A six-sided bench machine of 10 kg stands on its corners, and this piece goes under each one. On an uneven bench only three may touch, and two opposite ones may then carry nearly all the weight, so count on 49 N apiece.

At each corner two upright walls, 6 mm thick, meet at 120 degrees. Datum: the point where their outer faces would meet if carried on, 3.8 mm past the end of each, at the level of their lower edges. Each wall has two upright slots for M3 screws, at 25.8 and 49.8 mm from the datum along the outer face and 3 mm inside it. The nuts wait in the walls, their near faces 4.5 mm above the edge.

A display housing hangs low on the front wall, down to 8 mm below the wall's edge, so stay within 73 mm of the datum along each wall. From 59.8 mm on its wider upper part overhangs, 0.2 mm above that edge, and a 4 mm radius joins it to the lower part. The machine must stand on its feet, not on the housing. Nothing metal may touch the bench. We build ten machines a year and need 60 of these.

The foot is an angle that follows both walls, so its four screws also tie the corner together at the bottom. Each leg is 71.8 mm long, which takes in both screws and stays clear of the display housing; the 2 mm chamfer round the top clears the housing's radius.

The foot is 9 mm high. An M3 cap head is 3 mm high, and a counterbore of 4.5 sinks it 1.5 mm clear of the bench. The other 4.5 mm carries the head. An M3 x 12 then reaches 7.5 mm into the wall and right through the nut.

The display housing sets that height. A foot of 8 mm would do for the screws, but its sole would only be level with the housing's lower edge, so the housing could touch the bench and take load off the feet. At 9 mm the housing hangs 1 mm clear.

The strip is 18.5 mm wide, 14 inside the outer faces and 4.5 outside. At 49 N the stress is negligible, so PLA does. It is printed sole up, and the counterbores need no support.

The model, in CadQuery:

```python
"""Foot. The origin lies on the sole, 9 mm straight below the brief's datum; z is up, and x points away from the machine's centre."""

import math
import cadquery as cq

M3_HOLE = 3.4
SHEET = 6
OUTER = 214.5  # centre to the panels' outer faces
CORNER_R = OUTER / math.cos(math.radians(30))
FOOT_H, FOOT_END, FOOT_IN, FOOT_OUT, FOOT_SEAT = 9, 52, 14, 4.5, 4.5  # the display housing hangs 8 below the walls
FOOT_SCREWS = (74, 98)


def polar(r, angle):
    return r * math.cos(math.radians(angle)), r * math.sin(math.radians(angle))


def turned(point, angle):
    c, s = polar(1, angle)
    return point[0] * c - point[1] * s, point[0] * s + point[1] * c


def side_point(side, a, u):
    """A point beside the corner: a from the machine's centre square to the panel, u along the panel from its middle."""
    x, y = turned((a, -side * u), side * 30)
    return x - CORNER_R, y


def corner_strip(near, far, end):
    """The plan of a 120 degree strip between two distances from the centre, about the frame's outer corner."""
    apex = [(a / math.cos(math.radians(30)) - CORNER_R, 0) for a in (near, far)]
    return [
        apex[0], side_point(-1, near, end), side_point(-1, far, end),
        apex[1], side_point(1, far, end), side_point(1, near, end),
    ]


FOOT_HOLES = [side_point(s, OUTER - SHEET / 2, -u if False else u) for s in (-1, 1) for u in FOOT_SCREWS]


def make_foot():
    return (
        cq.Workplane("XY")
        .polyline(corner_strip(OUTER - FOOT_IN, OUTER + FOOT_OUT, FOOT_END))
        .close()
        .extrude(FOOT_H)
        .edges("|Z")
        .fillet(5)
        .faces(">Z")
        .edges()
        .chamfer(2)
        .faces("<Z")
        .workplane(origin=(0, 0, 0))
        .pushPoints(FOOT_HOLES)
        .cboreHole(M3_HOLE, 2 * 3.1, FOOT_SEAT)
    )


result = make_foot()
```
